Two small gears of a servo turn freely, one above the other, on this fixed pin, which stands in an aluminium case. Measured from the floor of its seat, the case grips it in a Ø2.00 bore up to 1.7 mm, the gears with their Ø2.03 bores run from 1.75 to 9.5 mm, and a cover steadies its end in a Ø2.01 bore from 9.55 to 11.5 mm. At stall the upper gear pushes it sideways with 216 N at 5.95 mm and 93 N at 8.65 mm, both the same way; it runs in grease, and 1,500 are needed a year.

Taken as a beam between the two cases, 7.85 mm apart, the pin bends with about 470 N mm at stall. On Ø2 that is roughly 600 MPa, and the gears rub on the same surface. Hardened 100Cr6 takes both easily; soft steel would yield or wear.

One diameter can't serve all three bores. The seat needs a press and the gears need play, so the pin has a foot of Ø2.02, tight by 0.02 in the seat, and a shank of Ø2.00, which leaves 0.03 for the gears and 0.01 in the cover. The foot is 1.55 mm long and ends 0.15 below the seat's mouth, clear of the lower gear.

It is turned, hardened, then ground on foot and shank. The length of 11.4 mm stops 0.1 short of the end of the cover's bore, so the cover can close. Both ends are chamfered 0.15 mm to start them in their holes.

CAD program (CadQuery, mm):

```python
"""Middle pin."""

import cadquery as cq

PIN_D = 2
PIN_PRESS = 0.02
PIN_EDGE = 0.15
PIN_FOOT_D = PIN_D + PIN_PRESS
DECK_UNDER = 13.5
MIDDLE_PIN_Z = DECK_UNDER
PIN_TOP = 24.9
PIN_FOOT_L = 1.55
length = PIN_TOP - MIDDLE_PIN_Z

result = (
    cq.Workplane("XY")
    .circle(PIN_FOOT_D / 2)
    .extrude(PIN_FOOT_L)
    .faces(">Z")
    .workplane()
    .circle(PIN_D / 2)
    .extrude(length - PIN_FOOT_L)
    .faces("<Z or >Z")
    .edges()
    .chamfer(PIN_EDGE)
)
```
